A servo motor hangs from a round plate at the back of a robot's elbow. Enclose it.

Zero is the plate's outer face; depths go away from it.
- Plate: 180 mm across, with three M4 threads on a 166 mm circle.
- Four screw heads stand on the plate on a 138 mm circle, each 10 mm across and 6 high.
- Motor: 60 mm square and 115 long, on the centre. Its 7 mm lead leaves sideways at a depth of 94 mm, toward the side where one of the M4 threads lies.
- A coded tag, 30 mm across and 5 thick, will be glued to the outside, on the centre. A sensor reads it when the arm is parked, so its outer face must be at 129 mm.

The cover carries no other load. It sees spatter, dust and the odd knock. We build 12 a year.

This is a deep, closed cup. At 12 a year a mould or a spinning tool would never pay, so I print it in PA12 powder and paint it.

The tag sets the depth: 124 mm of cap plus 5 of tag. The end is 3 mm thick and leaves 6 mm behind the motor. The screw heads set the width. They reach out to 148 mm, and the cup is about 154 mm inside at that depth. From there it tapers to 146 mm outside at the closed end, with a rounded edge. The side wall is about 2.5 mm.

A 5 mm flange matches the plate, with three 4.5 mm holes. Pockets of 9 mm make room for the screw heads and a key, with 1 mm round the 7 mm heads. They bite into the wall and leave 1.4 mm next to the flange, the cap's weak spot. Pockets of 11 mm would leave only 0.4 mm there, too thin to print soundly in PA12 or to take a knock. A 20 mm side hole passes the lead. By itself it would stand 6.5 mm open all round and let spatter and dust in, so I close it with a split rubber bush for a 20 mm hole and a 7 mm lead. The bush has a groove that holds it in the 2.5 mm wall.

The part in FreeCAD (millimetres):

```python
"""Roll motor cap. The plate's outer face is z = 0, and depths run toward -z."""

import math
import FreeCAD as App
import Part
from FreeCAD import Vector


def ring(circle, count, first=0):
    turns = [math.radians(first + 360 * k / count) for k in range(count)]
    return [(circle / 2 * math.cos(a), circle / 2 * math.sin(a)) for a in turns]


CLEAR = {3: 3.4, 4: 4.5, 5: 5.5, 6: 6.6, 8: 9, 10: 11, 12: 13.5, 16: 17.5}
A4_CAP_SCREWS = ring(166, 3, 90)


def outline(corners):
    """A face in the XZ plane through corners (x, z) or (x, z, radius)."""
    spots, runs = [Vector(c[0], 0, c[1]) for c in corners], []
    for k, c in enumerate(corners):
        here = spots[k]
        if len(c) < 3:
            runs.append((here, None, here))
            continue
        back = (spots[k - 1] - here).normalize()
        on = (spots[(k + 1) % len(spots)] - here).normalize()
        r, half = c[2], back.getAngle(on) / 2
        reach = r / math.tan(half)
        mid = here + (back + on).normalize() * (r / math.sin(half) - r)
        runs.append((here + back * reach, mid, here + on * reach))
    edges = []
    for (a, mid, b), (following, _, _) in zip(runs, runs[1:] + runs[:1]):
        if mid is not None:
            edges.append(Part.Arc(a, mid, b).toShape())
        edges.append(Part.LineSegment(b, following).toShape())
    return Part.Face(Part.Wire(edges))


def holes(d, z0, z1, spots):
    return [Part.makeCylinder(d / 2, z1 - z0, Vector(x, y, z0)) for x, y in spots]


def turned(profile):
    """Revolves a profile of (diameter, z) or (diameter, z, corner radius) about z."""
    face = outline([(p[0] / 2, *p[1:]) for p in profile])
    return face.revolve(Vector(0, 0, 0), Vector(0, 0, 1), 360)


def make_a4_cap():
    cap = turned([(0, -124), (146, -124, 22), (158, -5), (180, -5), (180, 0), (156, 0), (153, -8), (141, -121, 19), (0, -121)])
    cuts = holes(CLEAR[4], -5, 0, A4_CAP_SCREWS)
    cuts += holes(9, -60, -5, A4_CAP_SCREWS)  # heads and key; wider pockets would leave too little wall
    cuts.append(Part.makeCylinder(20 / 2, 90, Vector(0, 0, -94), Vector(0, 1, 0)))  # the motor's lead, in a split rubber bush
    for tool in cuts:
        cap = cap.cut(tool)
    return cap


result = make_a4_cap()
Part.show(result)
```
